A hydraulic lift cylinder must stop before its piston reaches the gland, so that the rod stays well guided when fully out. This loose part rides on the piston and ends the stroke.

Neighbours:
- honed barrel, 70 mm bore, which must not be scratched;
- chromed rod, 49.9 mm diameter, which must not be scratched either;
- flat piston top face, out to 67 mm diameter;
- flat gland face above it, from the rod out to the barrel.

The piston has to stop with its top face 135 mm below the gland. At the stop the pump can push with the full relief pressure of 180 bar on the 70 mm piston. The space is dry apart from a film of oil.

One per truck, 300 trucks a year.

At relief the piston pushes with 18 x 3,848 = 69 kN, and all of it passes through this part as plain compression. A sawn length of 60 x 4 mm precision tube has a 704 mm² section, which gives 98 MPa. S235 is enough for that.

The 52 mm bore leaves about 1 mm round the rod. Even when the tube leans against the rod, its outside stays about 4 mm from the barrel, so it can't mark the honed bore.

Its length of 135 mm is the stop distance itself. Square-sawn ends bear on the two flat faces, and nothing fastens it, because the rod keeps it in place. Left sharp, the sawn edges could carry a burr that would scratch the rod, or break off and score the barrel. So both ends are chamfered by 0.3 mm inside and out, and the tube is cleaned of chips before it goes in. The chamfers leave 598 mm² of each end to bear, at about 116 MPa, which S235 also takes.

It needs no plating, since the oil film protects it.

The model, in CadQuery:

```python
"""Free spacer."""

import cadquery as cq

FREE_SPACER = (60, 4, 135)
EDGE_BREAK = 0.3  # at both ends, inside and out: a burr would scratch the rod or score the barrel


def ring(bore, d, length):
    return cq.Workplane("XY").circle(d / 2).circle(bore / 2).extrude(length)


def spacer(d, wall, length):
    """A stop tube on the piston: it keeps the rod guided at full lift, and lets the piston sweep the air out at the bottom."""
    return ring(d - 2 * wall, d, length).edges("%CIRCLE").chamfer(EDGE_BREAK)


result = spacer(*FREE_SPACER)
```
